On the flat side of a motor, a window 13.7 mm wide with a plug in it must be closed to IP40, and the cable's rubber strain relief held there against a 30 N forward pull. Taking the inner face of the strain relief's outer collar as zero and measuring rearward, its body (3.9 mm radius about a centre 3.8 mm above the flat) runs back to ears 14 mm wide and 4.5 mm high, from 2.0 to 4.5 mm; the window lies from 3.7 to 12.9 mm, four 1.3 mm cores run down into it, the motor ends at 15.7 mm, and two M2.5 threads, 19 mm apart and about 3 mm deep, sit at 8.8 mm. Nothing may stand more than 10 mm off the flat, and the yearly need is 50,000.

The pull and two small screws ask for a stiff plastic: PA6-GF30, moulded, with 1° of draft.

- The cover is 15.4 mm long, 26 mm wide and 8.7 mm high, so it closes the window on every side and ends before the motor does.
- The front wall takes the pull and is 2 mm thick; the side walls behind it are 1.2 mm and the roof 1.1 mm. Its arch has a 3.7 mm radius and squeezes the rubber by 0.2 mm.
- Behind it a bay 2.8 mm long holds the ears.
- A tunnel 11.6 mm wide leads the cores between the screws to the plug, and leaves about 1 mm of wall beside each counterbore.
- The screws sit on low ledges at the sides. Their counterbores have a floor 2 mm thick, so M2.5 × 5 screws reach 3 mm into the motor, the full depth of the threads.
- The hood's rear is bevelled.

CAD program (CadQuery, mm):

```python
"""Cable cover."""

import math
import cadquery as cq

MOULD_DRAFT = 1.0
COVER_LENGTH, COVER_TOP_LENGTH = 15.4, 11.2
COVER_WIDTH, COVER_TAIL_WIDTH = 26.0, 15.0
COVER_HEIGHT, LEDGE_HEIGHT = 8.7, 4.2
HOOD_WIDTH, HOOD_TOP_WIDTH = 19.4, 14.0
COVER_CORNER_R = 1.0
HOOD_BLEND_R, HOOD_EDGE_R = 2.5, 0.8
COVER_WALL, COVER_ROOF, BAY_END, TUNNEL_WIDTH = 1.2, 1.1, 4.8, 11.6
CLAMP_WALL = 2.0  # the front wall, whose arch clamps the cable
COVER_SCREW_PITCH, COVER_SCREW_AT = 19.0, 8.8
COVER_HOLE, COUNTERBORE_D, COUNTERBORE_FLOOR = 2.9, 5.3, 2.0
CABLE_HEIGHT = 3.8
ARCH_R = 3.7  # in the cover's front wall


def slope(degrees):
    return math.tan(math.radians(degrees))


def mirrored(half):
    """The whole outline from its half at +x."""
    return [*half, *[(-x, y) for x, y in reversed(half)]]


def outline(half):
    """A sketch of the whole outline from its half at +x."""
    points = mirrored(half)
    return cq.Sketch().polygon([*points, points[0]])


def cover_base():
    """The motor's side, facing up into the cover: x across the cover, y along it toward the rear."""
    return cq.Workplane(cq.Plane((0, 0, 0), xDir=(-1, 0, 0), normal=(0, 1, 0)))


def half_space(origin, normal, offset=0):
    """A block large enough to keep all that lies on the normal's side of a plane."""
    return cq.Workplane(cq.Plane(origin, normal=normal)).workplane(offset=offset).rect(100, 100).extrude(50)


def arch(radius, length):
    """The cable's arch, standing on the motor's side."""
    foot = radius + CABLE_HEIGHT * slope(MOULD_DRAFT)
    return (
        cq.Workplane("XY")
        .moveTo(-radius, CABLE_HEIGHT)
        .lineTo(-foot, 0)
        .lineTo(foot, 0)
        .lineTo(radius, CABLE_HEIGHT)
        .threePointArc((0, CABLE_HEIGHT + radius), (-radius, CABLE_HEIGHT))
        .close()
        .extrude(length)
    )


def cover_skin():
    foot = outline([(COVER_WIDTH / 2, 0), (COVER_WIDTH / 2, COVER_TOP_LENGTH), (COVER_TAIL_WIDTH / 2, COVER_LENGTH)])
    foot = foot.vertices("not >Y").fillet(COVER_CORNER_R)
    skin = cover_base().placeSketch(foot).extrude(LEDGE_HEIGHT, taper=MOULD_DRAFT)

    # The hood: its flanks blend into the ledges, its rear is bevelled, and each rear corner has a facet
    low = LEDGE_HEIGHT * slope(MOULD_DRAFT)
    ledge = COVER_WIDTH / 2
    hood = (
        cq.Workplane("XY")
        .polyline(mirrored([(ledge, 0), (ledge, LEDGE_HEIGHT), (HOOD_WIDTH / 2, LEDGE_HEIGHT), (HOOD_TOP_WIDTH / 2, COVER_HEIGHT)]))
        .close()
        .extrude(COVER_LENGTH)
        .edges("|Z").edges(">>Y[-2]").edges("<<X[-2] or >>X[-2]").fillet(HOOD_BLEND_R)
        .edges("|Z and >Y").fillet(HOOD_EDGE_R)
        .intersect(half_space((0, LEDGE_HEIGHT, 0), (0, 1, 0)))
        .intersect(half_space((0, 0, 0), (0, -slope(MOULD_DRAFT), 1)))
        .intersect(half_space((0, COVER_HEIGHT, COVER_TOP_LENGTH), (0, COVER_TOP_LENGTH - COVER_LENGTH + low, LEDGE_HEIGHT - COVER_HEIGHT)))
    )
    for side in (-1, 1):
        peak = cq.Vector(side * HOOD_TOP_WIDTH / 2, COVER_HEIGHT, COVER_TOP_LENGTH)
        flank = cq.Vector(side * HOOD_WIDTH / 2, LEDGE_HEIGHT, COVER_TOP_LENGTH + COVER_CORNER_R)
        tail = cq.Vector(side * (COVER_TAIL_WIDTH / 2 - low), LEDGE_HEIGHT, COVER_LENGTH - low)
        hood = hood.intersect(half_space(peak, (flank - peak).cross(tail - peak) * side))
    return skin.union(hood)


def cover_room():
    """A bay for the grommet's ears, a tunnel between the screws for the lead's cores, and the cable's arch."""
    wall, roof = COVER_WALL, COVER_HEIGHT - COVER_ROOF
    bay, tunnel = COVER_WIDTH / 2 - wall, TUNNEL_WIDTH / 2
    floor = outline([(bay, CLAMP_WALL), (bay, BAY_END), (tunnel, BAY_END), (tunnel, COVER_LENGTH - wall)])
    floor = floor.vertices().fillet(wall / 2)
    ledge = LEDGE_HEIGHT - wall
    section = (
        cq.Workplane("XY")
        .polyline(mirrored([(COVER_WIDTH / 2, 0), (COVER_WIDTH / 2, ledge), ((HOOD_WIDTH - wall) / 2, ledge), ((HOOD_TOP_WIDTH - wall) / 2, roof)]))
        .close()
        .extrude(COVER_LENGTH)
    )
    bevel = half_space((0, COVER_HEIGHT, COVER_TOP_LENGTH), (0, COVER_TOP_LENGTH - COVER_LENGTH, LEDGE_HEIGHT - COVER_HEIGHT), offset=wall)
    return (
        cover_base()
        .placeSketch(floor)
        .extrude(roof, taper=MOULD_DRAFT)
        .intersect(section)
        .intersect(bevel)
        .union(arch(ARCH_R, CLAMP_WALL + wall))
    )


def cover_screw_holes():
    top = COUNTERBORE_FLOOR + COVER_HEIGHT
    return (
        cq.Workplane("XY", origin=(COVER_SCREW_PITCH / 2, 0, COVER_SCREW_AT))
        .polyline([
            (0, 0),
            (COVER_HOLE / 2, 0),
            (COVER_HOLE / 2, COUNTERBORE_FLOOR),
            (COUNTERBORE_D / 2, COUNTERBORE_FLOOR),
            (COUNTERBORE_D / 2 + COVER_HEIGHT * slope(MOULD_DRAFT), top),
            (0, top),
        ])
        .close()
        .revolve(360, (0, 0, 0), (0, 1, 0))
        .mirror("YZ", union=True)
    )


result = cover_skin().cut(cover_room()).cut(cover_screw_holes())
```
